Each wheel of a pool robot needs an outer face that hides its ribs and screws and doesn't rub on pool walls; with four wheels that makes 120,000 a year, in sun and chlorinated water. Measured outward from the wheel's inner side, the wheel's web lies at 17 mm, with 3.5 mm screws coming through it at five places, 72° apart on a radius of 35 mm, and ribs that slope up to 28 mm at the rim and stand at 27.8 mm at a radius of 90 mm; the tyre's inner lip has a radius of 90 mm and its side stands at 42.6 mm. In the middle the axle's end screw, with a 15 mm washer, must stay within reach, and a snap-in cap with a 24.4 mm neck and a 31 mm rim covers it, seated at 37 mm with catches that spread past 25 mm below 34.5 mm.

Rubber should touch the wall first, so the highest point of the face, near its edge, stays about 2 mm below the tyre's side. The edge radius of 89.7 mm leaves a small gap inside the tyre's lip.

I injection mould it in ASA, as a dish 2.4 mm thick. That thickness also suits the cap, whose catches need 2.5 mm between seat and barb, so the cap sits with 0.1 mm of play. The 25 mm hole lets a driver and the washer through to the axle.

Five bosses reach down to the web and take the screws from behind, so none shows. They stand under five spokes, which are what remains between five recesses 4 mm deep. The recesses' sides slope by 12°, so they leave the mould freely. A raised outline in each recess is cored from behind where it is thickest. The short skirt ends at 28 mm, 0.2 mm clear of the wheel's ribs at that radius.

The part in FreeCAD (millimetres):

```python
"""Wheel face."""

import math
import FreeCAD as App
import Part
from FreeCAD import Vector

PILOT = 2.8
BOSS = 7.4
DRAFT = 0.6
WHEEL_WALL = 3
WEB_Z = 14
SPOKES, FACE_R, FACE_T, FACE_Z, FACE_RECESS_Z, FACE_RIB_Z = 5, 89.7, 2.4, 37, 33, 39
FACE_RECESS = [(-14, -79.5, 2), (20, -81, 70), (46, -65, 10), (38, -30, 8), (13, -16, 2), (1, -26, 5)]
FACE_RIB = [(-12, -74, 0.8), (13, -75, 70), (39, -58, 9), (33.5, -32, 6), (12, -19.5, 1), (2, -29, 2)]
FACE_POCKET = [(-4.5, -70, 2.5), (13, -71.5, 66), (36, -56.5, 7), (31, -34, 4), (13, -23.5, 1), (7.5, -31, 2)]
FACE_RIB_CORE = [(-7.6, -68), (-5.8, -68), (4.6, -34), (2.8, -34)]
FACE_SCREW_R, FACE_SCREW_ANGLE = 35, 39  # under the spokes
CAP_HOLE = 25
UP = Vector(0, 0, 1)


def tan(degrees):
    return math.tan(math.radians(degrees))


def polar(r, degrees):
    return r * math.cos(math.radians(degrees)), r * math.sin(math.radians(degrees))


def corners(points, height=0):
    """Each corner with the one before and after it, and its radius."""
    spots = [Vector(p[0], p[1], height) for p in points]
    return [(spots[k - 1], spots[k], spots[(k + 1) % len(spots)], p[2] if len(p) > 2 else 0) for k, p in enumerate(points)]


def inset(points, distance):
    """The outline moved inward, with its radii."""
    sense = math.copysign(1, sum(a.cross(b).z for a, b, _, _ in corners(points)))
    out = []
    for a, b, c, r in corners(points):
        d0, d1 = (b - a).normalize(), (c - b).normalize()
        spot = b + Vector(-d0.y - d1.y, d0.x + d1.x, 0) * (sense * distance / (1 + d0.dot(d1)))
        out.append((spot.x, spot.y, r and max(r - math.copysign(1, d0.cross(d1).z) * sense * distance, 0.4)))
    return out


def outline(points, height=0):
    """A closed wire through corners (u, v) or (u, v, radius)."""
    edges, ends = [], []
    for a, b, c, r in corners(points, height):
        d0, d1 = (b - a).normalize(), (c - b).normalize()
        half = math.acos(max(-1, min(1, d0.dot(d1)))) / 2
        reach = min(r * math.tan(half), 0.48 * (b - a).Length, 0.48 * (c - b).Length)
        middle = b + (d1 - d0).normalize() * (reach * math.tan(half / 2)) if reach > 1e-6 else None
        ends.append((b - d0 * reach, b + d1 * reach, middle))
    for (start, end, middle), (following, _, _) in zip(ends, ends[1:] + ends[:1]):
        if middle is not None:
            edges.append(Part.Arc(start, middle, end).toShape())
        edges.append(Part.LineSegment(end, following).toShape())
    return Part.Wire(edges)


def stack(levels):
    """A solid with straight flanks through outlines at heights: [(height, outline), ...]."""
    return Part.makeLoft([outline(points, h) for h, points in levels], True, True)


def prism(points, start, end, draft):
    """An outline drawn from start to end; it narrows toward the end."""
    return stack([(start, inset(points, 0)), (end, inset(points, abs(end - start) * tan(draft)))])


def peg(at, d, length, draft):
    """A round pin, boss or hole; it narrows along its way."""
    return Part.makeCone(d / 2, d / 2 - length * tan(draft), length, Vector(*at), UP)


def pilot(at, d, length):
    """A cored hole for a thread-forming screw, d across where the thread grips."""
    return peg(at, d + 0.1, length, DRAFT)


def turned(profile):
    """A profile of (radius, z) corners revolved about z."""
    wire = outline(profile).rotated(Vector(0, 0, 0), Vector(1, 0, 0), 90)
    return Part.Face(wire).revolve(Vector(0, 0, 0), UP, 360)


def around(shape, count):
    return [shape.rotated(Vector(0, 0, 0), UP, 360 * k / count) for k in range(count)]


def face_screws():
    return [polar(FACE_SCREW_R, FACE_SCREW_ANGLE + 360 * k / SPOKES) for k in range(SPOKES)]


def face_dish(depth=0):
    """All behind the dished front of a wheel face."""
    top = [(0, FACE_Z), (80, FACE_Z, 10), (85.5, FACE_Z + 3.5, 3), (FACE_R + 3, FACE_Z + 4)]
    dish = turned([(r, z - depth, *c) for r, z, *c in top] + [(FACE_R + 3, 10), (0, 10)])
    return dish.cut(around(prism(inset(FACE_RECESS, -depth * 0.9), FACE_RECESS_Z - depth, 45, draft=-12), SPOKES))


web_top = WEB_Z + WHEEL_WALL
bead = prism(FACE_RIB, FACE_RIB_Z, FACE_RECESS_Z - 0.5, draft=-3).cut(prism(FACE_POCKET, FACE_RIB_Z + 0.1, FACE_RECESS_Z - 1, draft=3))
room = face_dish(FACE_T).common(peg((0, 0, 5), 2 * (FACE_R - 2), 45, DRAFT))
face = face_dish().common(peg((0, 0, web_top + 11), 2 * FACE_R, 20, DRAFT))
face = face.cut(room)
face = face.fuse(around(bead, SPOKES)).removeSplitter()
face = face.cut(around(prism(FACE_RIB_CORE, FACE_RECESS_Z - FACE_T - 0.5, FACE_RIB_Z - 2.4, draft=1), SPOKES))
face = face.fuse([peg((x, y, web_top), BOSS - 0.8, FACE_Z - web_top - 1, -DRAFT) for x, y in face_screws()]).removeSplitter()
face = face.cut([pilot((x, y, web_top), PILOT, FACE_Z - web_top - FACE_T) for x, y in face_screws()])
face = face.cut(Part.makeCylinder(CAP_HOLE / 2, 50))

result = face.removeSplitter()
Part.show(result)
```
